Design the fixed base of a drone's rotor motor. It holds the stator and the shaft's bearings under the arm's pod. Datum: rotor axis, z = 0 at the pod's mounting plane, z counted downward, in mm.

- Pod: M3 screws at (±12, ±24.5) reach 3 mm past z = 0. Its skirt is 66 across.
- Shaft: 8 mm, in two 8 x 16 x 5 ball bearings. A clip bears on the upper one at z = 0, a collar on the lower one at z = 17.
- Stator: bore 20.04, iron from z = 5.5 to 14.5, coils 1.8 beyond each end.
- Spinning parts: a ring 66 across starts at z = 3.5; the bell's floor lies at z = 20.
- Speed controller above: two M2 screws at (0, ±17). Three motor leads pass at (20, 0). Its heat goes into this part.
- Load: 45 N upward thrust, 1.3 N m, 4,600 rpm, outdoors.
- 20,000 a year.

Both bearings must share one axis, and heat must spread, so I turn the base from 6061-T6 bar and bore both seats. It is anodised with the fits masked.

The flange is 65 mm across and 3 mm thick. That gives the M3 screws their full 3 mm of thread and leaves 0.5 mm above the spinning ring. A 20 mm tube carries the stator, with 0.02 mm a side for adhesive. A 23 mm shoulder stops the iron at z = 5.5, so the coils clear the flange by 0.7 mm.

The seats are 15.99 mm for a light press and 5 mm deep, with at least 2 mm of wall round them. Between them the bore narrows to 14 mm. Thrust passes from the shaft's collar through the lower bearing into that step, not into adhesive. An 8 mm hole passes the leads.

CAD program (CadQuery, mm):

```python
"""Motor base. Carries the stator on its tube, and two 688 bearings inside it.
Here z counts upward, and the pod's mounting plane, the brief's z = 0, lies at SKIRT_Z = -24."""

import cadquery as cq

SEAT_688 = 15.99
SKIRT_Z = -24
MOTOR_SCREWS = [(x, y) for x in (-12, 12) for y in (-24.5, 24.5)]
BASE_T = 3
BEARING_TUBE = 20
TUBE_FOOT = -41
STATOR_TOP = -29.5
LEAD_HOLE = (20, 0)
LEAD_HOLE_D = 8
ESC_SCREWS = [(0, -17), (0, 17)]

BASE_PROFILE = [
    (32.5, SKIRT_Z),
    (32.5, SKIRT_Z - BASE_T),
    (11.5, SKIRT_Z - BASE_T),
    (11.5, STATOR_TOP),
    (BEARING_TUBE / 2, STATOR_TOP),
    (BEARING_TUBE / 2, TUBE_FOOT + 0.4),
    (9.6, TUBE_FOOT),
]
BASE_SEATS = [
    (8.3, TUBE_FOOT),
    (SEAT_688 / 2, TUBE_FOOT + 0.3),
    (SEAT_688 / 2, TUBE_FOOT + 5),
    (7, TUBE_FOOT + 5),
    (7, SKIRT_Z - 5),
    (SEAT_688 / 2, SKIRT_Z - 5),
    (SEAT_688 / 2, SKIRT_Z - 0.3),
    (8.3, SKIRT_Z),
]

base = (
    cq.Workplane("XZ")
    .polyline(BASE_PROFILE + BASE_SEATS)
    .close()
    .revolve(360, (0, 0, 0), (0, 1, 0))
    .copyWorkplane(cq.Workplane("XY", origin=(0, 0, SKIRT_Z)))
    .pushPoints(MOTOR_SCREWS)
    .hole(3)
    .pushPoints(ESC_SCREWS)
    .hole(2)
    .pushPoints([LEAD_HOLE])
    .hole(LEAD_HOLE_D)
)

result = base
```
